In each of a drone's six motors the 12 mm shaft runs in two 6001 ball bearings. Their inner rings, 12 mm bore and 17.1 mm outside, face each other across a 14 mm gap. The shaft is pressed through both rings from above, and the force must pass from ring to ring without loading the balls.

We need the part that fills this gap. It turns with the shaft at up to 4,300 rpm inside a fixed 24 mm bore. Damp air gets in. Yearly need: 1,200.

A plain sleeve between the inner rings carries the pressing force straight through. Its length is the gap, 14 mm, with both faces turned square so that they do not tilt the rings.

The outside is 16 mm, below the ring's 17.1 mm, so the sleeve touches neither seals nor outer rings and clears the fixed bore by 4 mm all round. The bore is 12.2 mm: it slides over the shaft and does not grip it. Chamfers of 0.3 mm keep burrs off the ring faces.

It is turned from 303 stainless bar, which cuts freely and needs only passivating against the damp.

CAD program (build123d, mm):

```python
"""Bearing spacer."""

import math
from functools import cache
from build123d import *

LEAD_IN = 0.5


def steps(*lands, edge=LEAD_IN, inside=False):
    """A turned outline [(along, diameter)] from lands (from, to, diameter), with its outer corners chamfered."""
    way, points = -1 if inside else 1, []
    for k, (start, end, d) in enumerate(lands):
        for at, inward, other in ((start, 1, k - 1), (end, -1, k + 1)):
            drop = way * (d - lands[other][2]) / 2 if 0 <= other < len(lands) else edge
            c = min(edge, drop)
            points += [(at, d - way * 2 * c), (at + inward * c, d)][::inward] if c > 0 else [(at, d)]
    return [p for k, p in enumerate(points) if k == 0 or math.dist(p, points[k - 1]) > 1e-6]


BEARING_BORE = 12
BEARING_W = 8
BEARING_Z = (50, 72)
BEARING_GAP = (BEARING_Z[0] + BEARING_W, BEARING_Z[1])
SPACER_TUBE_OUT, SPACER_TUBE_IN = steps((*BEARING_GAP, 16), edge=0.3), steps((*BEARING_GAP, BEARING_BORE + 0.2), edge=0.3, inside=True)


def lathe(outside, inside=None, axis=Axis.Z, grooves=()):
    """Revolves a turned outline, less its grooves (from, to, diameter)."""
    inside = inside or [(outside[0][0], 0), (outside[-1][0], 0)]
    flip = (lambda s, d: (s, d / 2)) if axis == Axis.X else (lambda s, d: (d / 2, s))
    with BuildSketch(Plane.XZ) as section:
        Polygon(*[flip(*p) for p in outside + inside[::-1]], align=None)
        for start, end, d in grooves:
            Polygon(flip(start, d), flip(end, d), flip(end, d + 20), flip(start, d + 20), align=None, mode=Mode.SUBTRACT)
    revolve(section.sketch, axis)


@cache
def make_bearing_spacer():
    """Between the inner rings: the shaft is pressed in against it, with no load on the balls."""
    with BuildPart() as spacer:
        lathe(SPACER_TUBE_OUT, SPACER_TUBE_IN)
    return spacer.part


result = make_bearing_spacer()
```
